A daylight camera in a small gimbal head looks out through this pane, which keeps rain, dust and hose water from the lens. It is bonded into a recess 25 x 22 mm with 3 mm corners, 3 mm deep from the head's front face. The recess's floor is a ledge round an opening of 22.4 x 19.4 mm. Behind it the lens barrel, 17 mm across, ends 1 mm below the ledge's face, centred on the opening.

The pane must be clear over the whole barrel and should not stand proud of the head, which gets laid face down on benches. It will be wiped often in the field. Fifty a year, plus spares.

The camera sees visible light, so a clear plastic will do. Acrylic takes wiping better than polycarbonate, which scratches sooner, and it cuts cleanly on a laser. At this volume flat sheet needs no tool, and the protective film stays on until assembly.

The pane is 24.6 x 21.6 mm with 2.8 mm corners. That leaves 0.2 mm all round for adhesive and for the tolerance of the recess. It overlaps the ledge by 1.1 mm on every side, which gives the bond a closed path against water. The clear opening of 22.4 x 19.4 mm covers the 17 mm barrel.

A thickness of 1 mm is enough for so short a span. It leaves the outer face 2 mm below the head's front, so a bench cannot scratch it.

The part in build123d (millimetres):

```python
"""Camera window."""

from build123d import *

WINDOWS = [(-10.5, 25, 22), (12.5, 14, 20)]  # x, width, height
SMALL_PANE_Z = 5  # the small window has two panes: acrylic for the range finder above, germanium for the thermal camera below
PANE_T = 1
PANES = [(WINDOWS[0][0], 0, *WINDOWS[0][1:]), *[(WINDOWS[1][0], z, WINDOWS[1][1], 2 * SMALL_PANE_Z) for z in (SMALL_PANE_Z, -SMALL_PANE_Z)]]  # x, z, width, height


def pane(width, height):
    with BuildPart() as glass:
        with BuildSketch():
            RectangleRounded(width - 0.4, height - 0.4, 2.8)
        extrude(amount=PANE_T)
    return glass.part


result = pane(*PANES[0][2:])
```
